180,000 a year: that is how many small rollers our robot car's wheels take, and each needs a hard inside that turns on a fixed pin.

The pin is stainless steel, 1.5 mm across. It is held at both ends between plastic faces 20.7 mm apart, and the roller may rub on these faces. A soft black thermoplastic tread is moulded over your piece and must bond to it. The tread is a barrel 19.6 mm long, 9.4 across in the middle and 7.2 at its ends, and wants at least 1.2 mm of its own thickness everywhere.

Reckon with 3.6 N on one roller. Classrooms are dry but dusty, and nobody will oil it.

At this number the core must fall from the mould finished. PP runs dry on steel, and a polypropylene-bonding grade of TPE grips it without glue.

The bore is 1.7 mm on the 1.5 mm pin: loose enough to turn with some dust in it. The mean bearing pressure is only 3.6 / (1.5 x 20.2) = 0.12 MPa.

The core is 20.2 mm long, which leaves 0.5 mm of end play between the faces. It stands 0.3 mm out of the tread at each end, so hard plastic takes the thrust and the soft tread never touches.

Outside it tapers from 4.8 mm in the middle to 4.3 at the ends. The mould parts at the widest line, and each half draws off cleanly. That leaves the tread 2.3 mm thick in the middle and 1.4 at its ends.

The part in FreeCAD (millimetres):

```python
"""Roller core."""

import FreeCAD as App
import Part
from FreeCAD import Vector

CORE_L = 20.2  # its ends stand proud of the tread as thrust faces
CORE_D, CORE_END_D, CORE_BORE = 4.8, 4.3, 1.7


def core_outline():
    points = [
        Vector(0, 0, -CORE_L / 2),
        Vector(CORE_END_D / 2, 0, -CORE_L / 2),
        Vector(CORE_D / 2, 0, 0),
        Vector(CORE_END_D / 2, 0, CORE_L / 2),
        Vector(0, 0, CORE_L / 2),
    ]
    return Part.Face(Part.makePolygon(points + points[:1]))


core = core_outline().revolve(Vector(0, 0, 0), Vector(0, 0, 1), 360)
core = core.cut(Part.makeCylinder(CORE_BORE / 2, CORE_L, Vector(0, 0, -CORE_L / 2)))

result = core
Part.show(result)
```
